- Opening cover over the optics of a bench-top plate reader, 420 mm wide. Positions: x from the middle, y back from the front, z up from the bench.
- It turns 64° about the line y 342, z 559. Two arms with outer faces at x = ±193 carry it, with M4 clearance holes at (y, z) = (280, 545) and (236, 539).
- A 100 N gas spring pushes the left arm, at most 42 mm from the hinge line.
- Shut, it rests on pads at z 289, y 30 to 42, x = ±202 to ±209.
- Behind it, a fixed cover starts 28 mm from the hinge line.
- The right shoulder takes a key board with three 22 mm keys, 37 mm apart. Their 24.8 mm flanges end 6.5 mm above the board. The board also carries a 5 mm indicator LED, and three 2.9 mm tapping screws hold it from inside.
- A badge of 72 x 45 x 0.5 mm is glued into the front, left of the middle.
- One hand lifts it from either side. It is wiped with 70% ethanol.
- 200 a year, without hard moulds.

The hood must swing clear of the fixed cover, carry the keys and open with one hand.

I curve it both ways, which bent sheet cannot follow. With hard moulds ruled out, it is polyurethane, vacuum cast in silicone and painted, with 4 mm walls.

- **Hinge lugs:** the sides thicken inward to x = ±193, 17 mm in all, and hold two M4 inserts each. The gas spring's moment is at most 100 x 42 = 4200 N mm. Over screws 44 mm apart that is 95 N each.
- **Rear edge:** its upper part is an arc of 30 mm about the hinge line, so it clears the fixed cover as the hood turns.
- **Finger dishes:** one in each side, 46 mm across and 7 mm deep, with 4 mm of wall behind the floor.
- **Key holes:** 22.8 mm, widened to 25.8 mm from inside. The step lies 7.2 mm above the board, so it holds the flanges captive with 0.7 mm to spare.

The part in CadQuery (millimetres):

```python
"""Hood."""

import cadquery as cq

SIDES = (-1, 1)
HALF = 210
SEAM = 289
SKIN = 4
CROWN_AT = (315, 285)  # y, z of the line about which the hood curves
HOOD_ROWS = [(0, 315, 16, 5), (10, 315, 19, 5), (20, 315, 24, 5), (30, 315, 29, 5), (40, 315, 33, 5), (50, 314, 34, 5),
             (60, 310, 31, 4), (70, 302, 24, 3), (80, 294, 16, 2), (90, 291, 12, 2), (100, 294, 12, 2)]  # angle, radius, corner, crown
HOOD_EDGE = [(310, 548), (283, 480), (259, 409), (227, 364), (180, 332), (124, 308), (82, SEAM)]
DISH_AT, DISH_D, DISH_DEEP = (66, 334), 46, 7
BADGE = (72, 45, 0.5)
HOOD_BADGE = cq.Plane(
    cq.Location((0, *CROWN_AT), (1, 0, 0), 80) * cq.Location((-140, 0, 311.3), (0, 1, 0), -1.8)
)
KEYPAD = cq.Plane(
    cq.Location((177, *CROWN_AT), (1, 0, 0), 45)
    * cq.Location((0, 0, 278), (0, 1, 0), 25)
    * cq.Location((0, 0, 13))
)  # the top of the key board
KEYS = [(0, 37), (0, 0), (0, -37)]
KEY_D = 22
INDICATOR = (2, -78)
KEY_SCREWS = [(0, 18.5), (0, -18.5), (0, -57)]
PIVOT = (342, 559)
ARM_X = 193
ARM_SCREWS = [(-62, -14), (-106, -20)]


def shifted(points, by):
    return [(x + by[0], y + by[1]) for x, y in points]


def rounds(plane, points, d, depth):
    """Cylinders that rise from points on a plane."""
    return cq.Workplane(plane).pushPoints(points).circle(d / 2).extrude(depth)


def side_plane(x):
    return cq.Plane.named("YZ", origin=(x, 0, 0))


def bowed(half, rear, nose, bow, corner):
    """A wire with straight sides whose front is an arc through y = nose."""
    y = nose + bow
    wire = (
        cq.Workplane()
        .moveTo(-half, y)
        .lineTo(-half, rear)
        .lineTo(half, rear)
        .lineTo(half, y)
        .threePointArc((0, nose), (-half, y))
        .close()
        .val()
    )
    return wire.fillet2D(corner, [v for v in wire.Vertices() if abs(v.Y - y) < 0.01])


def hood_body(inset):
    rows = [
        bowed(HALF - inset, -60, inset - radius, crown, corner - inset).moved(
            cq.Location((0, *CROWN_AT), (1, 0, 0), -angle)
        )
        for angle, radius, corner, crown in HOOD_ROWS
    ]
    return cq.Workplane(obj=cq.Solid.makeLoft(rows))


# the seam runs round the pivot, so that the hood clears the top cover
side = (
    cq.Workplane("YZ")
    .spline(HOOD_EDGE)
    .lineTo(-20, SEAM)
    .lineTo(-20, 600)
    .lineTo(PIVOT[0] - 18, 600)
    .lineTo(PIVOT[0] - 18, PIVOT[1] + 24)
    .threePointArc((PIVOT[0] - 60 / 5**0.5, PIVOT[1] + 30 / 5**0.5), (PIVOT[0] - 30, PIVOT[1]))
    .close()
    .extrude(HALF + 5, both=True)
)

# hinge lugs, the backs of the dishes and the key frame
pads = cq.Workplane(KEYPAD).center(0, -5).workplane(offset=15).box(32, 116, 20)
pads = pads.union(rounds(KEYPAD, KEY_SCREWS, 8, 6))
for s in SIDES:
    lug = cq.Workplane(side_plane(s * ARM_X)).center(258, 555).rect(64, 50).extrude(s * (HALF - ARM_X))
    pads = pads.union(lug)
    pads = pads.union(rounds(side_plane(s * HALF), [DISH_AT], DISH_D + 2, -s * (DISH_DEEP + SKIN)))

hood = hood_body(0).cut(hood_body(SKIN).cut(pads)).intersect(side)

for s in SIDES:
    dish = cq.Solid.makeCone(
        DISH_D / 2 - DISH_DEEP,
        DISH_D / 2 + 1,
        DISH_DEEP + 1,
        pnt=cq.Vector(s * (HALF - DISH_DEEP), *DISH_AT),
        dir=cq.Vector(s, 0, 0),
    )
    hood = hood.cut(cq.Workplane(obj=dish))
hood = (
    hood.edges("%CIRCLE")
    .filter(lambda e: abs(abs(e.Center().x) - HALF + DISH_DEEP) < 0.01)
    .fillet(14)
)

hood = hood.cut(rounds(KEYPAD, KEYS, KEY_D + 0.8, 25))
hood = hood.cut(rounds(KEYPAD, KEYS, KEY_D + 3.8, 7.2))
hood = hood.cut(rounds(KEYPAD, [INDICATOR], 6.2, 25))
hood = hood.cut(rounds(KEYPAD, KEY_SCREWS, 2.3, 10))

badge = cq.Sketch().rect(BADGE[0] + 1, BADGE[1] + 1).vertices().fillet(2.5)
hood = hood.cut(cq.Workplane(HOOD_BADGE).placeSketch(badge).extrude(4))

# Room for M4 inserts and the tips of their screws.
for s in SIDES:
    for d, depth in ((5, 6), (4.2, 7.5)):
        hood = hood.cut(rounds(side_plane(s * ARM_X), shifted(ARM_SCREWS, PIVOT), d, s * depth))

result = hood
```
